Goods of up to 10 kg, bottles among them, ride in this open-fronted bay of a delivery robot, which must hold at least 18 litres and wipe clean. Lengths run from the upright axis of its curved door, heights from the shelf below. The bay stands on four M5 standoffs, 35 mm high: 116 mm ahead, 45 mm to each side, and 79 mm behind, 70 mm to each side. The door's inner face passes at 187 mm radius, and its carriers leave free height from 33 to 339 mm; within 177 mm of the axis the lower carrier and its drive stay below 24 mm. Uprights leave 270 mm of width at the axis; others begin 182 mm behind. The guest reaches in through a frame 255 mm wide. A snap-in lamp for a 22 mm hole in a 3 mm wall lights the bay from its back. A loose tray on the bay's floor holds a spill of 0.6 litres and spreads the load over 200 mm of width. Yearly need: 2,000.

One moulded bin has no joints where drinks could creep in. I choose ABS, 3 mm thick, with the back's edges rounded by 22 mm inside so that a cloth reaches everywhere.

A bin over 300 mm deep needs draft, and I give it 1 degree. The back is 256 × 290 mm outside, and the mouth opens to about 259 mm inside, 2 mm a side more than the frame. Draft alone would make the floor slope and bottles roll out, so the bin is tilted by the same degree: its floor is level and its ceiling rises 2 degrees.

The back lies 134 mm behind the axis. The front edge follows an arc of 184.5 mm, 2.5 mm inside the door. That leaves about 22 litres.

The floor's four holes are drilled, since they lie across the tool's pull; the loose tray keeps spills off them. With 100 N midway between standoffs 195 mm apart and 200 mm of width at work, the bare floor would see only 16 MPa, but with a modulus of 2,300 MPa it would give way by 15 mm. Its front edge hangs 68 mm ahead of the standoffs and only 2 mm above the door's carriers, and 20 N there would close that gap even if the standoffs held the floor stiff. So the floor lies on a 5 mm aluminium plate, 200 mm wide, from 100 mm behind the axis to an arc of 175 mm ahead of it. I ask the shelf's designer for this plate, which weighs 0.7 kg, for standoffs of 30 mm instead of 35, and for M5 × 20 screws down through floor and plate. The model shows the bay alone, and its tool must wait until these are agreed, for the bare floor won't do. The bay keeps its height, and the plate clears the lower carrier and its drive by 6 mm.

With a modulus of 70,000 MPa, the plate sags by 0.1 mm under 100 N midway between the standoffs. The same load on the front edge bends it by 100 × 68² × 263 / (3 × 70,000 × 2,083) = 0.3 mm. With the give of the floor's last 10 mm, which reach beyond the plate, the edge dips by about 0.5 mm of the 2 mm.

The model, in build123d:

```python
"""Cargo liner. Its origin is the middle of the back's lower edge, outside and before rounding: 134 behind the door's axis and 35 above the shelf.
y runs up and z to the mouth, both tilted by the draft. LINER places it in the robot, where x runs to the rear and heights count from the ground."""

import math
from build123d import *

WALL = 3
DRAFT = 1
CLEAR = {2: 2.4, 3: 3.4, 4: 4.5, 5: 5.5, 6: 6.6}  # ISO 273 clearance holes
PLATE = 4  # aluminium
DECK_Z, CABIN_FLOOR_Z, SHELF_Z, ROOF_Z = 246, 305, 491, 868  # undersides
DECK_TOP, CABIN_FLOOR_TOP, SHELF_TOP, ROOF_TOP = (z + PLATE for z in (DECK_Z, CABIN_FLOOR_Z, SHELF_Z, ROOF_Z))
DOOR_X = -34
DOOR_R = 190
LEAF_T = 3
DOOR_GAP = 2.5
LINER_BACK, LINER_W, LINER_H, LINER_L, LINER_R, LINER_LEG = 100, 256, 290, 325, 25, 35  # 22 litres; the leg is a standoff of 30 and the plate of 5 under the floor
LINER_LEGS = [(x, s * y) for x, y in ((-150, 45), (45, 70)) for s in (-1, 1)]
LAMP_UP, LAMP_HOLE = 245, 22
LINER = Plane((LINER_BACK, 0, SHELF_TOP + LINER_LEG), (0, -1, 0), Vector(-1, 0, 0).rotate(Axis.Y, DRAFT)).location


def tan(degrees):
    return math.tan(math.radians(degrees))


def outline(corners, closed=True):
    """A wire through corners (u, v), or (u, v, radius) where the corner is rounded."""
    points, ends, edges = [Vector(c[0], c[1]) for c in corners], [], []
    for k, (point, corner) in enumerate(zip(points, corners)):
        if len(corner) == 2:
            ends.append((point, None, point))
            continue
        back, on = ((points[i % len(points)] - point).normalized() for i in (k - 1, k + 1))
        half, radius = math.radians(back.get_angle(on)) / 2, corner[2]
        leg = radius / math.tan(half)
        ends.append((point + back * leg, point + (back + on).normalized() * (radius / math.sin(half) - radius), point + on * leg))
    for k, (start, middle, stop) in enumerate(ends):
        following = ends[(k + 1) % len(ends)][0]
        if middle is not None:
            edges.append(Edge.make_three_point_arc(start, middle, stop))
        if (closed or k < len(ends) - 1) and (following - stop).length > 1e-6:
            edges.append(Edge.make_line(stop, following))
    return Wire(edges)


def oblong(length, width, radius, centre=(0, 0)):
    return [(centre[0] + i * length / 2, centre[1] + j * width / 2, radius)[:3 if radius else 2] for i, j in ((-1, -1), (1, -1), (1, 1), (-1, 1))]


def prism(shape, start, stop, draft=0, plane=Plane.XY):
    """Corners or a face, extruded from one height over the plane to another, narrowing by the draft."""
    face = shape if isinstance(shape, Face) else Face(outline(shape))
    face, way = face if face.normal_at().Z > 0 else -face, (0, 0, abs(stop - start))
    solid = Solid.extrude_taper(face, way, draft) if draft else Solid.extrude(face, way)
    return plane.location * Pos(0, 0, start) * (solid if stop > start else solid.mirror(Plane.XY))


def turned(rows, angle=360):
    """Rows (radius, z), revolved about z; a sector lies evenly about +x."""
    solid = Solid.revolve(Plane.XZ * Face(outline(rows)), angle, Axis.Z)
    return solid if angle == 360 else solid.rotate(Axis.Z, -angle / 2)


def peg(d, start, stop, draft=0):
    """A round boss or pin along z, d across at its start; a negative draft widens it."""
    return turned([(0, start), (d / 2, start), (d / 2 - abs(stop - start) * tan(draft), stop), (0, stop)])


def door_room(radius):
    return Pos(DOOR_X, 0, 0) * peg(2 * radius, SHELF_Z, ROOF_Z)


def liner_skin(inset=0):
    """In the liner's frame: z runs from its back to its mouth."""
    grown = 2 * (LINER_L + inset) * tan(DRAFT) - 2 * inset
    with BuildPart() as skin:
        add(prism(oblong(LINER_W + grown, LINER_H + grown, LINER_R + 8 - inset, (0, LINER_H / 2)), LINER_L + inset, inset, DRAFT))
        fillet(skin.faces().sort_by(Axis.Z)[0].edges(), LINER_R - inset)
    return skin.part


with BuildPart() as liner:
    add(liner_skin())
    add(liner_skin(WALL), mode=Mode.SUBTRACT)
    add(LINER.inverse() * door_room(DOOR_R - LEAF_T - DOOR_GAP), mode=Mode.INTERSECT)
    add(Pos(0, LAMP_UP) * peg(LAMP_HOLE, 0, WALL), mode=Mode.SUBTRACT)
    for x, y in LINER_LEGS:
        add(LINER.inverse() * Pos(x, y, SHELF_TOP + LINER_LEG) * peg(CLEAR[5], -1, WALL + 1), mode=Mode.SUBTRACT)

result = liner.part
```
